Pivot pin for a U-shaped steel bail that throws the blades of a switch. One pin at each end; both lie on the same axis.

- Bail: a flat eye 3.2 mm thick with a 5.1 mm hole. The pin is fixed in it and turns with it.
- Frame: a steel side 1.9 mm thick with an 8.2 mm hole. Its inner face is 3.4 mm outside the eye's outer face.
- The pin is fitted from outside the frame. It must keep the bail from shifting sideways by more than about 0.4 mm, without clamping the frame.
- Motion: 40° in a fast snap, greased.
- Worst load, with a welded contact: 320 N along the switch and 520 N square to it, √(320² + 520²) = 610 N across the pin.
- Inside the eye, 6.9 mm is free before a moulding.
- 6,000 a year.

The pin has to be fast in the bail and free in the frame, so it is a shouldered rivet. Cold heading in two blows forms head and shoulder from C10C wire without waste, and this steel is soft enough to upset again at assembly. It is zinc plated.

The 8 mm shoulder runs in the frame's 8.2 mm hole. It is 5.7 mm long: 3.4 mm of gap, 1.9 mm of frame and 0.4 mm of play. Riveting therefore clamps the shoulder on the eye, never the frame. The 11.1 mm head outside cannot pass the hole, so the two heads together keep the bail centred.

The 5 mm tail goes through the eye and is upset to a head 7.5 mm across and 1.25 mm high, well within the free space.

The load acts 4.4 mm from the eye. It bends the shoulder to 610 × 4.4 / 50 = 54 MPa. Even if the tail alone took that moment, it would see 610 × 4.4 / 12.3 = 218 MPa.

The part in OpenSCAD (millimetres):

```openscad
// Bail rivet.

$fn = 96;

G14 = 1.9;
END_PLAY = 0.4;
ROD = 7.938;
BAIL_Y = 70;
LEG_Y = 75;
// Each step is [diameter, length].
BAIL_RIVET_STEPS = [[8, LEG_Y + G14 + END_PLAY - BAIL_Y - 0.2 * ROD], [11.112, 2]];
BAIL_RIVET_TAIL = [5, 0.4 * ROD];

riveted = true;

// The length of the first n steps.
function height(steps, n) = n == 0 ? 0 : height(steps, n - 1) + steps[n - 1][1];

// A pin's steps below z = 0: its tail is upset to a head 1.5 d across, or still straight.
function tail_steps(tail, riveted = true) =
    let (d = tail[0], grip = tail[1])
    riveted ? [[1.5 * d, d / 4], tail] : [[d, grip + pow(1.5, 2) * d / 4]];

// A stepped pin that rises from z.
module turned(steps, z = 0) {
    corners = [
        for (i = [0 : len(steps) - 1], end = [0, 1])
            [steps[i][0] / 2, z + height(steps, i + end)]
    ];
    rotate_extrude()
        polygon(concat([[0, z]], corners, [[0, z + height(steps, len(steps))]]));
}

module with_tail(steps, tail, riveted = true) {
    below = tail_steps(tail, riveted);
    turned(concat(below, steps), -height(below, len(below)));
}

with_tail(BAIL_RIVET_STEPS, BAIL_RIVET_TAIL, riveted);
```
